A gearmotor hangs under the flat cover of a sealed box in a pool robot. This bracket joins the two. Datum: the motor's axis and its front face.

- Motor: 36 mm diameter, 76 mm long, 340 g. Its face has a 20 mm pilot, 2 mm high, and four M3 threads on a 28 mm circle, at 45° to the vertical.
- Cover: flat underside 29 mm above the axis. Pilots for 3.5 mm screws lie 25 mm to each side of the axis, 10 and 58 mm behind the motor's face.
- A gear on the motor's shaft starts 5.5 mm in front of the face and must stay clear. Its pitch diameter is 22.5 mm, its pressure angle 20°. It drives a gear on a shaft 30 mm below the axis, whose hub, 18.2 mm across, runs on under the motor's face and must stay clear too.
- Peak torque: 2 N m, reversing.
- The motor takes up to 25 W in still air, so its heat needs a way into the cover, which water cools.

Heat decides the material: in a closed box the bracket is the motor's main path to the cover. Aluminium 5052 conducts well and bends without cracking.

It is an angle of 2 mm sheet, 62 mm wide, made in a progressive die that pierces, trims, bends and parts off. The upright plate lies in front of the motor's face and takes up 2 of the 5.5 mm before the gear. It ends 20 mm below the axis, 0.9 mm above the driven gear's hub. A 20.2 mm hole centres the motor on its pilot, and four 3.4 mm holes take its screws. At 2 N m the torque alone puts 2 / (4 x 0.014 m) = 36 N on each screw. The gear's teeth add 2 / 0.01125 m = 178 N sideways and 178 x tan 20° = 65 N upward, together 189 N or 47 N a screw. Where the two add up most, a screw sees 81 N across it, which is still little for an M3.

The foot runs back over the motor, 68 mm from its face, and lies flat on the cover. That length gives a large contact area for heat and reaches both rows of screws. It also puts the screws on either side of the motor's weight.

The bend has a 2 mm inside radius, equal to the sheet, and the free corners are rounded.

The model, in build123d:

```python
"""Motor bracket. The gearmotor's axis is Z and its face lies on z = 0; its body lies toward +Z, and +Y is up. The long foot lies flat on the cover and leads the motor's heat into it."""

from math import radians, sin, tan
from build123d import *

DRAFT = 0.7
FRONT = (0, -1, 0)
MEDIUM = (3.5, 9.5, 2.8, 3.9, 7.4)
THREAD, LENGTH, PILOT, CLEAR, BOSS = range(5)
MODULE = 2
PINION_TEETH = 18
DRY_MODULE = 1.5
MOTOR_TEETH = 15
SHAFT_TEETH = 25
BRUSH_TEETH, BRUSH_IDLER_TEETH = 14, 20
BRUSH_Z = 29
BRUSH_IDLER_Z = BRUSH_Z + MODULE * (BRUSH_TEETH + BRUSH_IDLER_TEETH) / 2
SHAFT_Z = BRUSH_IDLER_Z + MODULE * (BRUSH_IDLER_TEETH + PINION_TEETH) / 2
MOTOR_Z = SHAFT_Z + DRY_MODULE * (MOTOR_TEETH + SHAFT_TEETH) / 2
COVER_Z = 160
GEARMOTOR_PILOT_D = 20
GEARMOTOR_PCD = 28
BRACKET_T, BRACKET_W, BRACKET_UP, BRACKET_DOWN, BRACKET_FOOT, BRACKET_HOLES, BRACKET_HOLE_Y = 2, 62, COVER_Z - MOTOR_Z, 20, 70, (12, 60), 25
BRACKET_R, GEARMOTOR_HOLE_D = 3, 3.4


def slope(angle):
    return tan(radians(angle))


def peg(at, way, d, length, taper=DRAFT):
    """A round boss or hole that starts at diameter d and narrows by its draft."""
    base = Plane(at, z_dir=way)
    return Solid.make_cone(d / 2, d / 2 - length * slope(taper), length, base) if taper else Solid.make_cylinder(d / 2, length, base)


def polygon(points):
    """An outline through (a, b), or (a, b, radius) where the corner is rounded."""
    spots = [Vector(p[:2]) for p in points]
    with BuildSketch() as sketch:
        with BuildLine():
            ends = []
            for k, (spot, point) in enumerate(zip(spots, points)):
                before, after = (spots[k - 1] - spot).normalized(), (spots[(k + 1) % len(spots)] - spot).normalized()
                half, radius = radians(before.get_angle(after) / 2), point[2] if len(point) > 2 else 0
                ends.append((spot + before * radius / tan(half), spot + after * radius / tan(half)))
                if radius:
                    ThreePointArc(ends[-1][0], spot + (before + after).normalized() * (radius / sin(half) - radius), ends[-1][1])
            for k in range(len(ends)):
                Line(ends[k - 1][1], ends[k][0])
        make_face()
    return sketch.sketch


def station(x):
    """The plane square to X at x; its own axes are y and z."""
    return Plane.YZ.offset(x)


t, half = BRACKET_T, BRACKET_W / 2
with BuildPart() as bracket:
    with BuildSketch(station(-half)):
        add(polygon([(-BRACKET_DOWN, -t), (BRACKET_UP, -t, 2 * t), (BRACKET_UP, BRACKET_FOOT - t), (BRACKET_UP - t, BRACKET_FOOT - t), (BRACKET_UP - t, 0, t), (-BRACKET_DOWN, 0)]))
    extrude(amount=BRACKET_W)
    fillet(bracket.edges().filter_by(Axis.Z).group_by(Axis.Y)[0] + bracket.edges().filter_by(Axis.Y).group_by(Axis.Z)[-1], BRACKET_R)
    with BuildSketch():
        Circle(GEARMOTOR_PILOT_D / 2 + 0.1)
        with PolarLocations(GEARMOTOR_PCD / 2, 4, 45):
            Circle(GEARMOTOR_HOLE_D / 2)
    extrude(amount=-t, mode=Mode.SUBTRACT)
    add([peg((side * BRACKET_HOLE_Y, BRACKET_UP, z - t), FRONT, MEDIUM[CLEAR], t, 0) for z in BRACKET_HOLES for side in (-1, 1)], mode=Mode.SUBTRACT)

result = bracket.part
```
